A clear lid lies loose over an etching machine's hatch. Two of these strips run under its pane, along the front and rear edges. They carry the pane and locate the lid.

- Pane: clear PVC, 372 mm along these edges, 6 mm thick. The strip lies flush with its edge and runs its full length.
- Side strips of the same height butt against the inner face.
- On the flat roof below, a curb 5 mm high runs parallel, its outer face 7 mm in from the pane's edge. The lid is laid on by hand, and a cool one is up to 1 mm short for a warm roof, so it needs about 2 mm of play there.
- Grips on an inner lid stand 10 mm above the roof and must stay clear of the pane.
- The lid weighs about 15 N.
- Ferric chloride mist at 40 °C. The view into the machine should stay open.
- 60 a year.

The grips set the height. At 12 mm the strip holds the pane 2 mm above them and still reaches well past the 5 mm curb, so the lid cannot slide off to the front or rear.

The curb sets the thickness. Its face lies 7 mm in from the pane's edge, and a 5 mm strip leaves the 2 mm of play that hand fitting and a cool lid on a warm roof need. Half the lid's weight on one strip is 7.5 N over 372 x 5 mm, which is nothing for the material.

Clear PVC keeps the view open, resists the mist and takes solvent cement to the pane, so no screw has to pass through the lid. The strip is a plain rectangle, 372 x 12 x 5 mm, routed from sheet. Both edges are straight: one gives an even cement line, the other sits flat on the roof.

CAD program (build123d, mm):

```python
"""Lid long rim, drawn on its side: x runs along the strip, with the pane's left edge at 225; y is the height above the roof, z the thickness."""

from build123d import *

THIN = 5
LEDGE = 5
FRONT = LEDGE
LID = (225, 597, FRONT, 442)
LID_RIM = 12


def rect(u0, u1, v0, v1, r=0, mode=Mode.ADD):
    with Locations(((u0 + u1) / 2, (v0 + v1) / 2)):
        if r:
            RectangleRounded(u1 - u0, v1 - v0, r, mode=mode)
        else:
            Rectangle(u1 - u0, v1 - v0, mode=mode)


def holes(d, points):
    with Locations(*points):
        Circle(d / 2, mode=Mode.SUBTRACT)


box = (*LID[:2], 0, LID_RIM)
t = THIN
r = 0
drilled = ()

with BuildPart() as p:
    with BuildSketch():
        rect(*box, r)
        for d, points in drilled:
            holes(d, points)
    extrude(amount=t)

result = p.part
```
